A combat robot needs one rear bulkhead, as light as possible, to close its frame and meet rams of up to 1,250 J. With x from the centre line, heights from the arena floor and depths from the outer face, it fills heights 25 to 185 between side channels whose webs stand at x ±300 and whose 5 mm flanges reach in to ±265; M8 screws enter its ends at heights 50, 100, 150 and a 6 mm dowel at 125, all at depth 22. Two 12 mm rails end at x ±216, depth 27, with M6 screws at heights 50, 92 and 135, M5 screws hold floor and lid at x 0 and ±142 (the lid also at ±282.5), depth 22.5, an aerial with an M8 stem stands at x −62, height 160, and electronics, hung on rubber mounts, begin at depth 32 with their screw heads and at 35 with their carrier plate.

Threads enter this part from the top, bottom and both ends, so it has to be deep at its edges but not between them. I mill it from 30 mm 6061 plate, which is 2 mm clear of the electronics at rest, and pocket it from inside to a 4 mm web.

- The edges are 8 mm flanges, joined by 6 mm ribs at x 0 and ±142. An M5 thread would nearly split such a rib, so the pocket corners are cut off by 18 mm. That leaves a wedge of metal round each screw.
- At the rails the rib is 22 mm wide, with a groove 3 mm deep that holds the rail's end sideways.
- The ends are 16 mm solid for the M8 threads.
- Notches let the channels' flanges pass. The upper flange rests on the tongue between them, and the lower one has 1 mm of play.

The webs are the thin places in a ram and need a test.

The electronics don't stay clear in a ram, so they land on rubber. If 100 kg at 5 m/s (1,250 J) shoves a robot of the same weight off at 2.5 m/s, their 1.1 kg on four mounts of about 12 N/mm each swings back by up to 2.5 × √(1.1 / 48,000) = 0.012 m, and the carrier plate would hit bare ribs after 5 mm; its screw heads all stand beside the ribs and dip into the pockets. So before the part goes in, the ribs at x 0 and ±142 each get a 3 mm strip of 60 Shore A rubber as a stop, glued to the bare metal of the inner edge from height 125 to 161. The plate, 32 mm high, meets the strips after 2 mm. Its ½ × 1.1 × 2.5² = 3.4 J then falls on 3 × 6 × 32 × 3 = 1,700 mm³ of rubber, and 2 J/cm³ squeezes that to about half, so the plate doesn't reach the metal. A stop within 1.5 mm still means some 200 g on average and, since rubber stiffens as it is squeezed, at least 400 g at the peak, so the electronics belong in the ram test too.

The part in CadQuery (millimetres):

```python
"""Rear bulkhead."""

import cadquery as cq

WIDTH = 610
HEIGHT = 198
RIM_W, RIM_T, LID_T = 45, 5, 8
BELLY, FLOOR_T = 22, 3
DECK, EAVES = BELLY + FLOOR_T, HEIGHT - RIM_T - LID_T  # foot and top of the walls
CHANNEL_T = 5
WEB_X = WIDTH / 2 - CHANNEL_T  # inner face of a side wall
BULKHEAD_T, BULKHEAD_FLANGE, BULKHEAD_RIB = 30, 8, 6
REAR_WEB = 4
POCKET_R, POCKET_CUT = 10, 18
RAIL_RIB, END_POCKET_X, END_POCKET_Z = (206, 228), 284, (40, 160)
NOTCH_X, NOTCH_R = 259, 4.9  # room for the side wall's flanges
TONGUE_PLAY, TONGUE_LEAD = 1, 2  # the wall's upper flange lies on the bulkhead's tongue, the lower one clears it
WALL_SCREW_Y, WALL_SCREW_Z = 22, (50, 100, 150)
WALL_DOWEL = (6, 16)
WALL_DOWEL_Z = 125
WALL_DOWEL_IN = 11
RIM_SCREW_IN = RIM_W / 2
RIM_SCREW_X = (-142, 0, 142)
SIDE_SCREW_X = WIDTH / 2 - RIM_SCREW_IN
RAIL_X, RAIL_T, RAIL_GROOVE = 210, 12, 3  # RAIL_X is the inner face
RAIL_MID = RAIL_X + RAIL_T / 2
RAIL_END = BULKHEAD_T - RAIL_GROOVE
RAIL_SCREW_Z = (50, 92, 135)
AERIAL_AT = (-62, 160)
PITCH = {5: 0.8, 8: 1.25}
TAP_DRILL = {5: 4.2, 8: 6.8}
CLEAR = {6: 6.6, 8: 9}
PRESS = 0.02


def tapped(plane, points, size, thread):
    """Tapped holes that run along the plane's normal."""
    at = plane.pushPoints(points)
    drilled = at.circle(TAP_DRILL[size] / 2).extrude(thread + 3 * PITCH[size])
    return drilled.union(at.circle(size / 2).extrude(thread))


def bulkhead_outline():
    """x across, y the height above the floor; z runs into the robot."""
    low, high, c = DECK + CHANNEL_T + TONGUE_PLAY, EAVES - CHANNEL_T, TONGUE_LEAD
    half = [(NOTCH_X, DECK), (NOTCH_X, low), (WEB_X - c, low), (WEB_X, low + c), (WEB_X, high - c), (WEB_X - c, high), (NOTCH_X, high), (NOTCH_X, EAVES)]
    return half + [(-x, y) for x, y in half[::-1]]


def bulkhead_pockets():
    """The outlines of the pockets on the +x side."""
    low, high, rib, c = DECK + BULKHEAD_FLANGE, EAVES - BULKHEAD_FLANGE, BULKHEAD_RIB / 2, POCKET_CUT
    pockets = []
    for a, b in ((rib, RIM_SCREW_X[-1] - rib), (RIM_SCREW_X[-1] + rib, RAIL_RIB[0])):
        pockets.append([(a + c, low), (b - c, low), (b, low + c), (b, high - c), (b - c, high), (a + c, high), (a, high - c), (a, low + c)])
    (x0, x1), (y0, y1) = (RAIL_RIB[1], END_POCKET_X), END_POCKET_Z
    pockets.append([(x0, y0), (x1, y0), (x1, y1), (x0, y1)])
    return pockets


wall = (
    cq.Workplane("XY")
    .polyline(bulkhead_outline())
    .close()
    .extrude(BULKHEAD_T)
    .edges("|Z")
    .filter(lambda e: abs(abs(e.Center().x) - NOTCH_X) < 0.1 and DECK + 1 < e.Center().y < EAVES - 1)
    .fillet(NOTCH_R)
)

for points in bulkhead_pockets():
    pocket = (
        cq.Workplane("XY", origin=(0, 0, REAR_WEB))
        .polyline(points)
        .close()
        .extrude(BULKHEAD_T - REAR_WEB)
        .edges("|Z")
        .fillet(POCKET_R)
    )
    wall = wall.cut(pocket).cut(pocket.mirror("YZ"))

# Rail grooves
wall = wall.cut(
    cq.Workplane("XY", origin=(0, (DECK + EAVES) / 2, RAIL_END))
    .pushPoints([(-RAIL_MID, 0), (RAIL_MID, 0)])
    .rect(RAIL_T + 0.2, EAVES - DECK + 16)
    .extrude(RAIL_GROOVE)
)

# Holes through the face
wall = wall.cut(
    cq.Workplane("XY")
    .pushPoints([(s * RAIL_MID, z) for s in (-1, 1) for z in RAIL_SCREW_Z])
    .circle(CLEAR[6] / 2)
    .extrude(RAIL_END)
)
wall = wall.cut(cq.Workplane("XY").pushPoints([AERIAL_AT]).circle(CLEAR[8] / 2).extrude(REAR_WEB))

# Holes in the top and bottom edges
top = cq.Workplane("XZ", origin=(0, EAVES, RIM_SCREW_IN))
tongue = cq.Workplane("XZ", origin=(0, EAVES - CHANNEL_T, RIM_SCREW_IN))
bottom = cq.Workplane("ZX", origin=(0, DECK, RIM_SCREW_IN))
wall = (
    wall.cut(tapped(top, [(x, 0) for x in RIM_SCREW_X], 5, 14))
    .cut(tapped(bottom, [(0, x) for x in RIM_SCREW_X], 5, 12))
    .cut(tapped(tongue, [(-SIDE_SCREW_X, 0), (SIDE_SCREW_X, 0)], 5, 10))
)

# Holes in the ends, for the side walls
for s in (-1, 1):
    end = cq.Workplane(cq.Plane(origin=(s * WEB_X, 0, WALL_SCREW_Y), xDir=(0, 1, 0), normal=(-s, 0, 0)))
    dowel = end.pushPoints([(WALL_DOWEL_Z, 0)]).circle((WALL_DOWEL[0] - PRESS) / 2).extrude(WALL_DOWEL_IN)
    screws = tapped(end, [(z, 0) for z in WALL_SCREW_Z], 8, 20)
    wall = wall.cut(dowel).cut(screws)

# The milled part alone: the rubber stops, 6 x 36 x 3, are glued to the ribs at x -142, 0 and 142 afterwards.
result = wall
```
